- End stop for a robot's shoulder, fixed to the standing side of the joint.
- Datum: the joint's axis and the flat cast-iron face round it. The face reaches 130 mm below the axis, but only about 100 mm above it and to the sides.
- A 25 mm steel pin on the moving arm runs at 112 mm radius, from 6 to 41 mm above the face. It must travel 245 degrees, and meet a stop 1 degree beyond each end. Seen facing the cast iron, it goes from 115 degrees anticlockwise of straight up to 130 degrees clockwise.
- The stops are bought urethane buffers, 25 mm across and 20 mm high, with M8 studs 10 mm long.
- A reducer flange fills the middle to 95 mm radius. The arm passes 41 mm above the face.
- Load: 1,380 N m from the motor, so 12.3 kN at the pin. A crash at full speed brings an estimated 250 J.
- The joint's zero must be readable here. The arm then stands upright, with its own mark straight below the axis.
- 100 a year.

One piece can hold both buffers, because the two ends of travel lie on either side of the 113 degrees that the pin never uses. I mill a ring sector from C45, 98 to 126 mm in radius and 39 mm high. It clears the reducer by 3 mm and the arm by 2 mm.

Each end is cut square to the pin's path, with an M8 thread 26.5 mm above the face, so the pin meets the buffer across its full height.

Three M12 screws, sunk below the top, hold it. At 43 kN each and a friction of 0.12 they grip with 15.5 kN against a straight push. But the buffer's push passes 43 mm beside the middle of the screws and also twists the block. So even at the motor's 12.3 kN it may slide through the screws' 0.75 mm of clearance before they bear. After a full-speed crash the buffer will need renewing. How the block survives has to be tested.

A small drilled spot on the outer face marks the zero, which must be checked after such a crash.

CAD program (CadQuery, mm):

```python
"""Shoulder stop block.

The origin is on the joint's axis, with z = 0 on the cast face and z out of it. The block's middle is drawn on +Y.
On the robot it points down, 7.5 degrees clockwise past straight below the axis, which puts the zero mark straight below.
"""

import math
import cadquery as cq

PITCH = {3: 0.5, 4: 0.7, 5: 0.8, 6: 1, 8: 1.25, 10: 1.5, 12: 1.75, 14: 2, 16: 2}  # ISO 261 coarse
TAP_DRILL = {3: 2.5, 4: 3.3, 5: 4.2, 6: 5, 8: 6.8, 10: 8.5, 12: 10.2, 14: 12, 16: 14}
CLEAR = {3: 3.4, 4: 4.5, 5: 5.5, 6: 6.6, 8: 9, 10: 11, 12: 13.5, 16: 17.5}  # ISO 273 medium
HEAD = {3: 5.5, 4: 7, 5: 8.5, 6: 10, 8: 13, 10: 16, 12: 18, 16: 24}  # ISO 4762
MARK, MARK_DEPTH = 2, 1.6  # two spots across each joint line up at its zero, within half a turn of the motor, whose encoder gives the rest

# span and pin_at are angles from upright, screws_at from the block's middle
span = (-90, 155)
pin = 25
pin_r = 112
pin_at = -25
r = 112
width = 28
height = 39
screw = 12
grip = 22
screws_at = (-21, 0, 21)

BUFFER_D = 25
BUFFER_H = 20
BUFFER_STUD = 8
BUFFER_STUD_L = 10
OVERRUN = 1


def polar(r, angle):
    """A point at an angle from upright, as (along, up)."""
    return r * math.sin(math.radians(angle)), r * math.cos(math.radians(angle))


# The seats of the block's two buffers
half = 180 - (span[1] - span[0]) / 2 - math.degrees(math.asin(pin / 2 / pin_r)) - OVERRUN
STOP_MIDDLE = 180 + pin_at + sum(span) / 2

# Ring, cut to length by the two buffer seats
apex = BUFFER_H / math.sin(math.radians(half))
along, up = polar(4 * r, half)
wedge = (
    cq.Workplane("XY")
    .polyline([(0, apex), (along, apex + up), (-along, apex + up)])
    .close()
    .extrude(height)
)
block = (
    cq.Workplane("XY")
    .circle(r + width / 2)
    .circle(r - width / 2)
    .extrude(height)
    .intersect(wedge)
)

# Blind threads for the buffers, drilled three pitches deeper
depth = BUFFER_STUD_L + 2
seat = cq.Workplane("YZ", origin=(-BUFFER_H, r, height - BUFFER_D / 2))
tap = (
    seat.circle(BUFFER_STUD / 2)
    .extrude(-depth)
    .union(seat.circle(TAP_DRILL[BUFFER_STUD] / 2).extrude(-(depth + 3 * PITCH[BUFFER_STUD])))
    .rotate((0, 0, 0), (0, 0, 1), -half)
)
block = block.cut(tap).cut(tap.mirror("YZ"))

# Screws
block = (
    block.faces(">Z")
    .workplane(origin=(0, 0, 0))
    .pushPoints([polar(r, a) for a in screws_at])
    .cboreHole(CLEAR[screw], HEAD[screw] + 1.5, height - grip)
)

# Zero mark
zero_mark = (
    cq.Workplane("YZ", origin=(0, r + width / 2, height - 4))
    .polyline([(1, 0), (1, MARK / 2), (0.3 * MARK - MARK_DEPTH, MARK / 2), (-MARK_DEPTH, 0)])
    .close()
    .revolve(360, (0, 0), (1, 0))
    .rotate((0, 0, 0), (0, 0, 1), STOP_MIDDLE - 180)
)

result = block.cut(zero_mark)
```
